The barrel is a diffusion pump's condensing wall. Up to 350 W of oil vapour meets its inside; a blower sends 25 L/s of room air across it. Heights are from the bottom joint.

- Joint: boiler flange, 114 mm, bored 85 mm, six M5 threads on 103 mm. Its O-ring groove, 1.9 mm deep, is open towards the bore and needs an inner wall. Oil must drain to the boiler's wall, 84.9 mm wide.
- Top, at 180.5 mm: flat host face, 52 mm port, four M6 screws on 76 mm, put in from below. The pump, 3.5 kg, hangs here.
- Inlet baffle: rim 61.08 mm wide, 6 mm thick, held tight and cooled, 0.2 mm under the top. The inlet O-ring, 2.5 mm cord, lies round it.
- Jets: the lowest skirt is 43.5 mm wide and needs a 3.25 mm ring.
- Cut-out: 16 mm wide, 17 mm high, on the foot 48 mm from the axis, two M3 screws 24 mm apart.

400 a year.

Heat leads here, so the barrel is 6061 and one piece: separate fins would add a joint in the heat's path. At 400 a year I turn it from hollow bar and need no casting die.

The bore is 50 mm, for the 3.25 mm ring, and widens to the 52 mm port. Sixteen fins, 90 × 2 mm on a 54 mm root, give 0.15 m². They start almost 36 mm above the foot, clear of the cut-out that stands partly under them, and stop 29.5 mm below the top flange to leave room for the host's screws.

Below the joint, an 84.6 mm spigot centres the barrel and closes the O-ring groove. Its conical mouth leads oil out towards the boiler wall.

On top, a 61 mm recess, 6.2 mm deep, grips the baffle by 0.08 mm. A step round it, 3.3 mm wide and 1.9 mm deep, completes the inlet seal's groove. Only 0.7 mm remains between that step and the 7 mm screw holes.

The model, in CadQuery:

```python
"""Barrel."""

import cadquery as cq

EDGE = 0.5  # chamfer of turned rims
M5_CLEAR = 5.5
GLAND_W = 3.3
GLAND_DEEP = 1.9
INLET_SEAL = 61
JOINT_D = 114
JOINT_PCD = 103
JOINT_SCREWS = 6
JOINT_START = 30
FLANGE_BORE = 85
BARREL_H, BORE, ROOT_D, NECK_D, FOOT_T, FOOT_FILLET = 180.5, 50, 54, 55.5, 9, 3
FINS, FIN_D, FIN_T, FIN_PITCH, FIN_TOP = 16, 90, 2, 6.25, 140.5
INLET_D, INLET_T, INLET_PCD, INLET_HOLE, INLET_HOLES, INLET_START = 90, 10.5, 76, 7, 4, 45
SPIGOT_D = FLANGE_BORE - 0.4  # room for the aluminium to grow in the hot stainless flange
SPIGOT_H, MOUTH_D, MOUTH_H = 4, 82.5, 10  # the mouth leads the oil out to the boiler wall, past the hot jet base
NECK_BORE, NECK_TAPER = 52, 4
RIM_H = 6
RIM_SUNK = 0.2
RECESS = RIM_SUNK + RIM_H
CUTOUT_AT = 120
CUTOUT_R = 48
EAR_PITCH = 24
EARS = [(CUTOUT_R, side * EAR_PITCH / 2) for side in (-1, 1)]


def turned(points):
    """Half section through (radius, z) points, revolved about the barrel's axis."""
    return cq.Workplane("XZ").polyline(points).close().revolve(360, (0, 0), (0, 1))


def disc(d, z0, z1):
    return cq.Workplane("XY", origin=(0, 0, z0)).circle(d / 2).extrude(z1 - z0)


def inlet_inside():
    """From the inlet face down: O-ring seat, which the baffle's rim closes on its inside, recess and neck."""
    r, seat, ledge = INLET_SEAL / 2, BARREL_H - GLAND_DEEP, BARREL_H - RECESS
    return [(r + GLAND_W, BARREL_H), (r + GLAND_W, seat), (r, seat), (r, ledge), (NECK_BORE / 2, ledge),
            (NECK_BORE / 2, FIN_TOP + NECK_TAPER), (BORE / 2, FIN_TOP)]


joint = disc(JOINT_D, 0, FOOT_T).edges("%CIRCLE").chamfer(EDGE)
inlet = disc(INLET_D, BARREL_H - INLET_T, BARREL_H).edges("%CIRCLE").chamfer(EDGE)
spigot = disc(SPIGOT_D, -SPIGOT_H, 0).faces("<Z").edges().chamfer(EDGE)

foot = cq.selectors.BoxSelector(
    (-ROOT_D / 2 - 1, -ROOT_D / 2 - 1, FOOT_T - 0.1),
    (ROOT_D / 2 + 1, ROOT_D / 2 + 1, FOOT_T + 0.1),
    boundingbox=True,
)
barrel = (
    joint.union(spigot)
    .union(disc(ROOT_D, FOOT_T, FIN_TOP))
    .edges(foot).fillet(FOOT_FILLET)
    .union(disc(NECK_D, FIN_TOP, BARREL_H - INLET_T))
    .union(inlet)
)
for i in range(FINS):
    top = FIN_TOP - i * FIN_PITCH
    barrel = barrel.union(disc(FIN_D, top - FIN_T, top))

barrel = (
    barrel.cut(disc(BORE, -SPIGOT_H, BARREL_H))
    .cut(turned([(0, -SPIGOT_H), (MOUTH_D / 2, -SPIGOT_H), (BORE / 2, MOUTH_H), (0, MOUTH_H)]))
    .cut(turned([*inlet_inside(), (0, FIN_TOP), (0, BARREL_H)]))
)

inlet_holes = (
    cq.Workplane("XY", origin=(0, 0, BARREL_H - INLET_T))
    .polarArray(INLET_PCD / 2, INLET_START, 360, INLET_HOLES)
    .circle(INLET_HOLE / 2)
    .extrude(INLET_T)
)
joint_holes = (
    cq.Workplane("XY")
    .polarArray(JOINT_PCD / 2, JOINT_START, 360, JOINT_SCREWS)
    .circle(M5_CLEAR / 2)
    .extrude(FOOT_T)
)
ear_holes = (
    cq.Workplane("XY")
    .transformed(rotate=(0, 0, CUTOUT_AT))
    .pushPoints(EARS)
    .circle(3 / 2)
    .extrude(FOOT_T)
)

result = barrel.cut(inlet_holes).cut(joint_holes).cut(ear_holes)
```
